Design the finger segment between knuckle and fingertip of a prosthetic hand; all four fingers use it, so 80 a year. Fingers stand 22.4 mm apart.

Datum is the knuckle pin, with x forward. Both pins are 7.6 mm; the tip's is at x = 37.6. Each joint bends 90 degrees in a 9.2 mm slot. The palm's knuckle has a 9.6 mm radius, the tip's fork 10.4 mm. The palm offers a stop face at x = 3.6, from 8 to 11 mm up. The tip, drooping 5 degrees when straight, has one 10 mm ahead of its pin, from 2.4 to 10.4 mm up.

A 0.8 mm line pulling 36 N comes from a guide 12.8 mm behind and 6.8 mm below the knuckle pin, and runs on under the tip's pin. Rubber bands across the backs open both joints; they lie 11 mm above the knuckle pin and 5.6 mm above the tip's.

Worst load: 22 N backwards on the fingertip, 90 mm ahead of the knuckle.

The backward push decides the rear end: 22 × 90 = 2 N m on a stop 9.5 mm above the pin makes about 200 N. The rear tongue therefore has a square shoulder that meets the palm's face over 3 × 8.4 mm, at 8 MPa.

Both tongues are 8.4 mm wide, with 0.4 mm of play a side, and have 8 mm bores that turn freely on the pins. Between them the body fills out to a rounded finger, narrowing toward the tip and staying inside the 22.4 mm pitch.

The line runs in a 2.6 mm tunnel, 6.2 mm below the pins. It starts 13 mm ahead of the knuckle pin, so the line spans the joint freely and gains leverage as the finger bends. Rounded lips save it from chafing.

A hooked post over each joint holds its band. To slip the band in, there is a gap of 1.8 mm ahead of the knuckle's post and of about 6 mm behind the tip's.

It is printed in PLA on its flat underside, so the beads run from bore to bore.

The part in build123d (millimetres):

```python
"""Finger proximal."""

import functools
import math
from build123d import *

LEAD_IN = 0.4
THROUGH = 150
DIGIT_BORE = 8
KNUCKLE_R = 9.6
SLOT_W, TONGUE_W, TONGUE_R = 9.2, 8.4, 7.4
TONGUE_NOSE = ((1.6, -KNUCKLE_R), (8.6, -3.6))
PROXIMAL_L = 37.6
PROXIMAL_ROWS = ((8, 20.8, 14.6), (22, 19.4, 14.2), (36, 17.6, 12.8))  # x, width, height of the back
PROXIMAL_BELLY = -11
PROXIMAL_HEEL = 10.1
HEEL_TOP = 6.4
JOINT_GAP = 0.5
DIGIT_FULLNESS = 3.6
TIP_R = 10.4
TIP_SHOULDER = 25  # lean of the seam between tip and proximal segment
TIP_DROOP = 5  # of a tip's back, with the joint on its stop
TIP_DECK_UNDER = 2.4
CHANNEL_D = 2.6
TUNNEL_Z, TONGUE_GROOVE_Z, LIP_R = -6.2, -6.2, 1.4
FINGER_LIP = 13  # a finger's tunnel begins this far ahead of its knuckle's pin
TUNNEL_MOUTH = 4.5  # it ends this far behind the tip's pin: the line's lever there is so short that a pinching tip stays straight
POST_W, POST_R, POST_CORNER, POST_HOOK, POST_EDGE, MOAT = 5.6, 2, 0.5, 1.2, 0.6, 1.4
HOOK_GAP = 1.8
KNUCKLE_BUTT = 3.6
KNUCKLE_DECK = 11
KNUCKLE_POST_TOP = 16.6
ROOT_POST_L = 12
ROOT_POST_FALL = 2
TIP_BUTT, TIP_DECK = 10, 5.6
TONGUE_POST_L = 11.2
LIGHT_ELASTIC_H = 1.4
STRONG_ELASTIC_H = 2.4
KNUCKLE_NECK, TIP_NECK = LIGHT_ELASTIC_H + 0.2, STRONG_ELASTIC_H + 0.2
MIDDLE = Pos(PROXIMAL_L, 0, 0) * Rot(0, TIP_DROOP, 0)


def polar(radius, angle):
    return Vector(radius, 0).rotate(Axis.Z, angle)


def outline(plane, *points):
    """A polygon on a plane, facing the way the plane does."""
    face = Face(Wire.make_polygon([Vector(*p) for p in points]))
    return plane * (face if face.normal_at().Z > 0 else -face)


def side_cut(points, width, at=Location(), mode=Mode.SUBTRACT):
    """A polygon of the side view, extruded evenly to both sides."""
    extrude(at * outline(Plane.XZ, *points), width / 2, both=True, mode=mode)


def squircle(angle, fullness):
    c, s = math.cos(angle), math.sin(angle)
    r = (abs(c) ** fullness + abs(s) ** fullness) ** (-1 / fullness)
    return r * c, r * s


def oval(plane, width, height, fullness, count=24):
    """A digit's section, between an ellipse and a rectangle."""
    spots = [squircle(2 * math.pi * k / count + math.pi / 2, fullness) for k in range(count)]
    edge = Edge.make_spline([Vector(u * width / 2, v * height / 2) for u, v in spots], periodic=True, parameters=list(range(count + 1)))
    return plane * Face(Wire([edge]))


def post_plan(z, butt, reach, grow=0):
    """A post from above, or grown to its moat: flat where it butts, round at the end that the band pulls on."""
    with BuildSketch() as plan:
        with Locations((butt + reach / 2, 0)):
            Rectangle(abs(reach), POST_W + 2 * grow)
        fillet(plan.vertices().group_by(Axis.X)[-1 if reach > 0 else 0], POST_R + grow)
        if not grow:
            chamfer(plan.vertices().group_by(Axis.X)[0 if reach > 0 else -1], POST_CORNER)
    return Pos(0, 0, z) * plan.sketch.face()


@functools.cache
def band_post(butt, reach, deck, neck_h, top, fall=0):
    """A post that reaches from butt along x, undercut at its far end so that the band stays on."""
    neck = reach - math.copysign(POST_HOOK, reach)
    levels = ((deck - 0.5, neck), (deck + neck_h, neck), (deck + neck_h + POST_HOOK, reach), (top, reach))
    with BuildPart() as post:
        loft([post_plan(z, butt, length) for z, length in levels], ruled=True)
        if fall:
            side_cut([(butt, top), (butt + reach, top - fall), (butt + reach, top)], SLOT_W)
        chamfer(post.faces().sort_by(Axis.Z)[-1].edges(), POST_EDGE)
    return post.part


def shoulder_line(radius, top):
    """The leaning seam at a middle joint, about its pin: where it leaves the circle, and where it reaches the height top."""
    start = polar(radius, 180 - TIP_SHOULDER)
    return (start.X, start.Y), (start.X + (top - start.Y) * math.tan(math.radians(TIP_SHOULDER)), top)


wider_root = 0
wider_end = 0
heel = PROXIMAL_HEEL
lip = FINGER_LIP
notch = ()

clear, fork = KNUCKLE_R + JOINT_GAP, TIP_R + JOINT_GAP
ahead = lambda x, z: tuple((MIDDLE * Pos(x, 0, z)).position)[::2]
seam = [ahead(-fork, fork * math.tan(math.radians(TIP_SHOULDER / 2))), ahead(*shoulder_line(fork, KNUCKLE_POST_TOP)[1])]
toe = (ahead(-fork, -TIP_R)[0], -KNUCKLE_R)
with BuildPart() as link:
    for k, (x, width, back) in enumerate(PROXIMAL_ROWS):
        plane = Plane.YZ.offset(x).shift_origin((x, 0, (back + PROXIMAL_BELLY) / 2))
        add(oval(plane, width + wider_root + (wider_end - wider_root) * k / 2, back - PROXIMAL_BELLY, DIGIT_FULLNESS))
    loft()
    side_cut([(heel, -KNUCKLE_R), toe, *seam, (clear, KNUCKLE_POST_TOP), (clear, HEEL_TOP)], THROUGH, mode=Mode.INTERSECT)
    # rear tongue, which turns in the palm, and whose shoulder is the back stop
    with BuildSketch(Plane.XZ):
        Circle(TONGUE_R)
        Polygon((0, -TONGUE_R), (KNUCKLE_BUTT, -KNUCKLE_R), (heel + 1, -KNUCKLE_R), (heel + 1, KNUCKLE_DECK), (KNUCKLE_BUTT, KNUCKLE_DECK),
                (KNUCKLE_BUTT, TONGUE_R + LEAD_IN), (KNUCKLE_BUTT - 1, TONGUE_R), (0, TONGUE_R), align=None)
    extrude(amount=TONGUE_W / 2, both=True)
    if notch:
        side_cut(notch, TONGUE_W)
    # front tongue, which the tip's fork straddles
    side_cut([toe, *((PROXIMAL_L + x, z) for x, z in TONGUE_NOSE), ahead(TIP_BUTT, TIP_DECK_UNDER + 1), ahead(TIP_BUTT, TIP_DECK), ahead(-fork - 1, TIP_DECK)], TONGUE_W, mode=Mode.ADD)
    # band posts
    extrude(post_plan(KNUCKLE_DECK, KNUCKLE_BUTT, ROOT_POST_L + HOOK_GAP, MOAT), KNUCKLE_R, mode=Mode.SUBTRACT)
    add(band_post(KNUCKLE_BUTT, ROOT_POST_L, KNUCKLE_DECK, KNUCKLE_NECK, KNUCKLE_POST_TOP, ROOT_POST_FALL))
    add(MIDDLE * band_post(TIP_BUTT, -TONGUE_POST_L, TIP_DECK, TIP_NECK, TIP_R))
    # the tendon's way: a groove under each tongue, and between them the tunnel, whose floor ends in round lips
    roof, floor, mouth = TUNNEL_Z + CHANNEL_D / 2 + 0.2, TUNNEL_Z - CHANNEL_D / 2 + 0.1, PROXIMAL_L - TUNNEL_MOUTH
    with BuildSketch(Plane.XZ):
        for x, way in ((lip, -1), (mouth, 1)):
            corners = ((-LIP_R, roof), (0, roof), (CHANNEL_D, TONGUE_GROOVE_Z), (PROXIMAL_L, TONGUE_GROOVE_Z), (PROXIMAL_L, PROXIMAL_BELLY), (0, PROXIMAL_BELLY), (0, floor - LIP_R), (-LIP_R, floor - LIP_R))
            add(outline(Plane.XY, *((x + way * u, z) for u, z in corners)))
            with Locations((x - way * LIP_R, floor - LIP_R)):
                Circle(LIP_R, mode=Mode.SUBTRACT)
    extrude(amount=CHANNEL_D / 2 + 0.2, both=True, mode=Mode.SUBTRACT)
    with BuildSketch(Plane.YZ.offset(lip)):
        with Locations((0, TUNNEL_Z)):
            Circle(CHANNEL_D / 2)
    extrude(amount=mouth - lip, mode=Mode.SUBTRACT)
    with Locations(*(Plane((x, side * TONGUE_W / 2, 0), z_dir=(0, side, 0)) for x in (0, PROXIMAL_L) for side in (1, -1))):
        CounterSinkHole(DIGIT_BORE / 2, DIGIT_BORE / 2 + LEAD_IN, TONGUE_W, 90)

result = link.part
```
